- The elbow axle of a desktop robot arm: it ties the ends of the two upper arm plates together and carries the forearm's two bearings.
- Arm plates: PVC, 3 mm thick, inner faces 20 mm apart. They must stay parallel and must not turn on this part.
- Bearings, one outside each plate: bore 3 mm, inner faces 29.8 mm apart. The inner ring is 4.6 mm across; the outer ring's face begins at 6.6 mm and must not be touched.
- An M3 screw through each bearing holds it here and reaches 5.5 mm in.
- Up to 100 N across one bearing when a servo stalls, and a 20 N knock sideways.
- It swings some 130° but never spins.
- 500 a year, dry rooms.

Screws that are tightened from both sides need a thread that lasts, in a piece only a few millimetres thick. That rules out plastic, so I turn it from 6061-T6 aluminium, one end in each clamping.

The middle is 8 mm across and exactly 20 mm long; its shoulders set the plates' distance. The 6 mm spigots are pressed into the plates. A bearing's middle lies 5.4 mm outside its plate's, and the plates' middles are 23 mm apart, so 100 N on one bearing puts 100 × (23 + 5.4) / 23 = 123 N on the plate beside it. Its hole sees 123 / (6 × 3) = 6.9 MPa, which PVC bears.

Each spigot is 4.85 mm long, so it passes through its plate and meets the bearing. The whole length is 29.7 mm, 0.1 mm less than the bearings' distance, so they aren't forced apart. A 0.5 mm chamfer brings the end face down to 5 mm, which touches the inner ring only.

The M3 threads are 7 mm deep in holes of 8.5 mm, and leave the middle solid.

CAD program (OpenSCAD, mm):

```openscad
// Elbow axle.

$fn = 96;
eps = 0.01;

PLATE = 3;
TAP_DRILL = 2.5;  // M3
PIVOT_BEARING = [3, 8, 4];  // F693ZZ
PIVOT_FLANGE_T = 0.9;
PIVOT_SUNK = PIVOT_BEARING[2] - PIVOT_FLANGE_T;
ARM_GAP = 20;
BOX_HALF = 15;
BOX_Y = BOX_HALF + PLATE;
AXLE_D = 8;
AXLE_SPIGOT_D = 6;
AXLE_CHAMFER = 0.5;
AXLE_PLAY = 0.1;
AXLE_THREAD = 7;
AXLE_DRILLED = 8.5;
AXLE_L = 2 * (BOX_Y - PIVOT_SUNK) - AXLE_PLAY;
AXLE_SPIGOT_L = (AXLE_L - ARM_GAP) / 2;

module chamfered_rod(d, l, c) {
    hull() {
        cylinder(d = d - 2 * c, h = l);
        translate([0, 0, c])
            cylinder(d = d, h = l - 2 * c);
    }
}

module threaded_hole() {
    translate([0, 0, -eps]) {
        cylinder(r = 1.5, h = AXLE_THREAD + eps);  // M3
        cylinder(d = TAP_DRILL, h = AXLE_DRILLED + eps);
    }
}

// its shoulders space the arm plates, and its ends the bearings
module axle() {
    difference() {
        union() {
            chamfered_rod(AXLE_SPIGOT_D, AXLE_L, AXLE_CHAMFER);
            translate([0, 0, AXLE_SPIGOT_L])
                cylinder(d = AXLE_D, h = ARM_GAP);
        }
        threaded_hole();
        translate([0, 0, AXLE_L])
            mirror([0, 0, 1])
                threaded_hole();
    }
}

axle();
```
